- Takes the current from the minus face of a coin cell in a torch: 23 mA at most, at 6 V.
- Datum: the cell's centre, z = 0 on its minus face, mm.
- Minus face: 16 across. Cells are 2.9 to 3.2 thick, so the face may lie up to 0.3 lower.
- Plastic roof at z 1.6, with two studs, 1.4 in diameter, at (±2.1, 6.5).
- Four rests, 1.4 in diameter, come down to z 0.2 at (±5, ±5).
- A wire, 0.6 mm over its insulation, leaves for the circuit board from beyond the studs, near y 7.5.
- Press on the cell with 1 to 3 N, through many cell changes and 1 m falls.
- Damp air and sweat.
- Wanted: 50,000 a year.

With only 1.6 mm between roof and cell, a coil spring has no room, so the contact is a flat leaf. Phosphor bronze strip, 0.2 mm thick, springs well and solders easily, and nickel plating keeps it clean in damp air. A progressive die makes it.

A band, 4 x 7.2 mm, fits between the rests, with two 1.6 mm holes for the studs and a small eye for the wire. From it the leaf, 5 mm wide, runs across the cell and touches 3 mm beyond the centre, well inside the minus face. Its tip turns back up, so that a cell going in cannot catch it. Bends have a 1.2 mm inside radius, six thicknesses, against cracking.

The die bends the leaf 5.5 degrees further than it sits. That is 0.67 mm over 7 mm, and gives 3 x 110,000 x 0.0033 x 0.67/7³ = 2.1 N. On the thinnest cell about 1.2 N is left.

The model, in FreeCAD:

```python
"""Cell contact, drawn as it sits on a 3.2 mm cell, not as the die leaves it.

The origin is the middle of the band, on its face against the roof: (0, 6.5, 1.6) in the brief.
z points down to the cell, and x runs along the leaf, toward the brief's -y.
"""

from math import atan2, cos, radians, sin, tan
import FreeCAD as App
import Part
from FreeCAD import Vector

WALL = 1.5
PLAY = 0.2
BODY_H = 8.6
STUD_D = 1.4
CELL_H = 3.2
CELL_Z = 2.3
STRIP_T, STRIP_R, BAND_L, BAND_W, STUD_Y = 0.2, 1.2, 7.2, 4, 2.1
LEAF_REACH = 9.5
LEAF_W = 5
TIP_L = 1.8
TIP_ANGLE = 12
EYE_X = -1
ROOF_Z = BODY_H - WALL
WIRE_HOLE = 0.6


def leaf(offset):
    """The points of a leaf's face at an offset from its middle line, from its band over its crown to its tip."""
    root_x, root_z = BAND_W / 2 + 0.5, STRIP_T / 2
    bend_r = STRIP_R + STRIP_T / 2
    tip = -radians(TIP_ANGLE)
    crown_x = LEAF_REACH
    crown_z = ROOF_Z - CELL_Z - CELL_H - STRIP_R - STRIP_T + bend_r / cos(tip)
    rise = atan2(crown_z - root_z, crown_x - root_x)

    # Distance from each corner to the ends of its bend
    root_t = bend_r * tan(rise / 2)
    crown_t = bend_r * tan((rise - tip) / 2)

    # Distance from each corner to the middle of its bend
    root_m = bend_r / cos(rise / 2) - bend_r
    crown_m = bend_r / cos((rise - tip) / 2) - bend_r

    # Corner, distances along and across the strip from it, and direction of the strip
    stations = [
        (0, root_z, 0, 0, 0),
        (root_x, root_z, -root_t, 0, 0),
        (root_x, root_z, 0, root_m, rise / 2),
        (root_x, root_z, root_t, 0, rise),
        (crown_x, crown_z, -crown_t, 0, rise),
        (crown_x, crown_z, 0, -crown_m, (rise + tip) / 2),
        (crown_x, crown_z, crown_t, 0, tip),
        (crown_x, crown_z, TIP_L, 0, tip),
    ]
    return [
        Vector(
            x + s * cos(a) - (offset + n) * sin(a),
            0,
            z + s * sin(a) + (offset + n) * cos(a),
        )
        for x, z, s, n, a in stations
    ]


def line(start, end):
    """A straight edge."""
    return Part.LineSegment(start, end).toShape()


def leaf_edges(p):
    """The edges through the points of a leaf's face: three straights with a bend between each two."""
    return [
        line(p[0], p[1]),
        Part.Arc(p[1], p[2], p[3]).toShape(),
        line(p[3], p[4]),
        Part.Arc(p[4], p[5], p[6]).toShape(),
        line(p[6], p[7]),
    ]


def strip(width):
    """A band with two stake holes, a bent finger to one side and a solder eye."""
    lower = leaf(-STRIP_T / 2)
    upper = leaf(STRIP_T / 2)[::-1]
    outline = Part.Wire(
        leaf_edges(lower)
        + [line(lower[-1], upper[0])]
        + leaf_edges(upper)
        + [line(upper[-1], lower[0])]
    )
    finger = Part.Face(outline).extrude(Vector(0, width, 0))
    finger.translate(Vector(0, -width / 2, 0))

    stake_holes = [
        Part.makeCylinder((STUD_D + PLAY) / 2, STRIP_T, Vector(0, y, 0))
        for y in (-STUD_Y, STUD_Y)
    ]
    eye = Part.makeCylinder(WIRE_HOLE / 2, STRIP_T, Vector(EYE_X, 0, 0))
    band = Part.makeBox(BAND_W, BAND_L, STRIP_T, Vector(-BAND_W / 2, -BAND_L / 2, 0))
    return band.fuse(finger).cut(stake_holes + [eye]).removeSplitter()


result = strip(LEAF_W)
Part.show(result)
```
